- Carries a vehicle's battery and, beside it, the brake unit.
- Datum: centre of the tray's underside; x across the vehicle, y along it.
- The battery is 440 mm (x) by 236 mm (y) and weighs 26 kg. It takes M8 screws from below at x ±190, y ±90.
- The brake unit weighs 3.3 kg and takes M8 screws from below at x 256, y ±60.
- A 40 mm wide steel beam runs across under the middle, along x. It hangs from the tray and brings in up to 1.64 kN of push from the axles, fore or aft.
- Four steel posts, 30 mm wide, stand at x ±130. Their facing sides are 260 mm apart in y, and they end 12 mm above the datum.
- Side panels fix with M5 screws at (305, 80) and (-305, -80).
- Room in x: 680 mm.
- Road spray gets in and must run out. 100 a year.

The weight is 29.3 kg, or 287 N, and perhaps three times that over a kerb. All of it hangs on the four posts. The tray has to tie beam and posts together, pass the axles' push between them and hold the units in place.

I laser-cut it from 3 mm S235 and fold up two long sides. The outside width is 260 mm, so the sides lie flat against the posts. They are 50 mm high, which gives each post 38 mm of overlap to weld. They also stiffen the floor along its 640 mm length. The ends stay open, so two bends make the part and the battery can slide in from the side.

The M8 holes are 10 mm under the battery, which is heavy to line up, and 9 mm under the brake unit. Spray runs along the 9 mm gaps beside the battery and out at the open ends. Six 50 mm holes, all covered by the battery, drain only what seeps under it. They sit at y ±70, clear of the beam, whose edges are at ±20. The tray is coated after welding.

The part in CadQuery (millimetres):

```python
"""Battery tray."""

import cadquery as cq

SIDES = (1, -1)
SMALL_TUBE = 30
CROSS_Y = 145
TRAY_T, TRAY_HALF, TRAY_H = 3, 320, 50


def grid(us, vs):
    return [(u, v) for u in us for v in vs]


SKIRT_SCREW_X = 305
TRAY_SCREW_Y = 80
TRAY_Y = CROSS_Y - SMALL_TUBE / 2
BATTERY_SCREWS, ACTUATOR_X = grid((-190, 190), (-90, 90)), 256
ACTUATOR_SCREWS = grid((ACTUATOR_X,), (-60, 60))

inside = (
    cq.Workplane("XY", origin=(0, 0, TRAY_T))
    .box(2 * TRAY_HALF, 2 * (TRAY_Y - TRAY_T), TRAY_H - TRAY_T, centered=(True, True, False))
    .edges("|X and <Z")
    .fillet(TRAY_T)
)

tray = (
    cq.Workplane("XY")
    .box(2 * TRAY_HALF, 2 * TRAY_Y, TRAY_H, centered=(True, True, False))
    .edges("|X and <Z")
    .fillet(2 * TRAY_T)
    .cut(inside)
    .copyWorkplane(cq.Workplane("XY", origin=(0, 0, TRAY_T)))
    .pushPoints(BATTERY_SCREWS)
    .hole(10)
    .pushPoints(ACTUATOR_SCREWS)
    .hole(9)
    .pushPoints([(s * SKIRT_SCREW_X, s * TRAY_SCREW_Y) for s in SIDES])
    .hole(6)
    .pushPoints(grid((-110, 0, 110), (-70, 70)))  # drains
    .hole(50)
)

result = tray
```
